- Removable cover over the laser source in the top of a cabinet.
- Datum: top of the two rails that carry the source, cabinet centre line, front panel's outer face.
- Rails: outer faces 298 either side; 3.8 holes for sheet-metal screws, 10 below the datum, at 260, 720 and 1180 back.
- Control fascia in front: 600 wide, its top surface 238 up, ending 199 back. The lid continues that surface.
- Rear wall: outer face 1250 back, top edge 234 up. It wraps 30 mm forward round both sides, flush with the cabinet's 600 width.
- Side panels below end 32 under the datum.
- Source: top 180 up, 496 wide over its feet.
- Dust from above; opened for service only.
- Make 120 a year.

Lifting one piece off should bare the source from above and both sides, so top and sides are a single sheet: 2 mm DC01, laser-cut and bent twice into a U, 600 wide and 1050 long.

The top starts 1 mm behind the fascia at the same height. Left open, that joint would let dust in over the whole 600 mm, so the fascia's designer is asked for a strip 590 x 30 x 2, welded under the fascia's rear edge with 15 mm standing out behind for the lid to lie on. The top runs over the rear wall to 1250 and clears its edge by 2 mm, so there dust falls on an overlap and not into a joint. The sides can't go that far, because the rear wall wraps forward there. They stop at 1219, 1 mm short of it, and the top's corners are trimmed 4 mm to match. That bares a slit at each rear corner, 2 mm wide and 29 long, between the top and the wall's return, and dust would fall through it. So the rear wall's designer is asked for a foam strip 10 x 3, 30 long, glued flat inside each return to fill the slit. Its upper edge is 237 above the datum, 1 mm higher than the top's underside, so that the lid presses on it.

The sides hang 20 mm below the rails' top and lie flat on them. Three 5.5 holes a side take the screws. Above the source 56 mm stays free. The lid weighs about 18 kg. Its sides lie on the rails, and fingers would find only a raw 2 mm edge. So each side has a bow handle of 96 pitch, 720 back and 200 up, on two 4.5 holes for M4 screws, and two people can lift the lid off.

The model, in CadQuery:

```python
"""Cabinet lid. x and y count as in the brief; z counts from the floor, and the rails' top lies at z = 840."""

import cadquery as cq

SIDES = (1, -1)  # right, left, seen from the front
SHEET = 2
PASS = 5.5
CABINET = (600, 1250)
CABINET_TOP = 1078
RETURN = 30
CABINET_SCREW_YS = (260, 720, 1180)
LID_FRONT = 200
LID_HEM = 820
LID_SCREW_Z = 830
LID_HANDLE = (720, 1040)  # middle of the bow handle on each side: y, z
HANDLE_PITCH = 96
HANDLE_HOLE = 4.5  # for M4 screws from inside

CABINET_HALF = CABINET[0] / 2

half = CABINET_HALF
length = CABINET[1] - LID_FRONT
height = CABINET_TOP - LID_HEM
notch = RETURN + 1
notch_y = CABINET[1] - notch / 2

# The bends have an inside radius of one thickness.
inside = (
    cq.Workplane("XY", origin=(0, LID_FRONT, LID_HEM))
    .box(2 * (half - SHEET), length, height - SHEET, centered=(True, False, False))
    .edges("|Y and >Z")
    .fillet(SHEET)
)
lid = (
    cq.Workplane("XY", origin=(0, LID_FRONT, LID_HEM))
    .box(2 * half, length, height, centered=(True, False, False))
    .edges("|Y and >Z")
    .fillet(2 * SHEET)
    .cut(inside)
)

# At the back only the flat of the top remains.
below_top = (
    cq.Workplane("XY", origin=(0, notch_y, LID_HEM))
    .rect(2 * half, notch)
    .extrude(height - SHEET)
)
corners = (
    cq.Workplane("XY", origin=(0, notch_y, LID_HEM))
    .pushPoints([(side * (half - SHEET), 0) for side in SIDES])
    .rect(2 * SHEET, notch)
    .extrude(height)
)

screw_holes = (
    cq.Workplane("YZ")
    .pushPoints([(y, LID_SCREW_Z) for y in CABINET_SCREW_YS])
    .circle(PASS / 2)
    .extrude(half, both=True)
)
handle_holes = (
    cq.Workplane("YZ", origin=(0, *LID_HANDLE))
    .pushPoints([(-HANDLE_PITCH / 2, 0), (HANDLE_PITCH / 2, 0)])
    .circle(HANDLE_HOLE / 2)
    .extrude(half, both=True)
)

result = lid.cut(below_top).cut(corners).cut(screw_holes).cut(handle_holes)
```
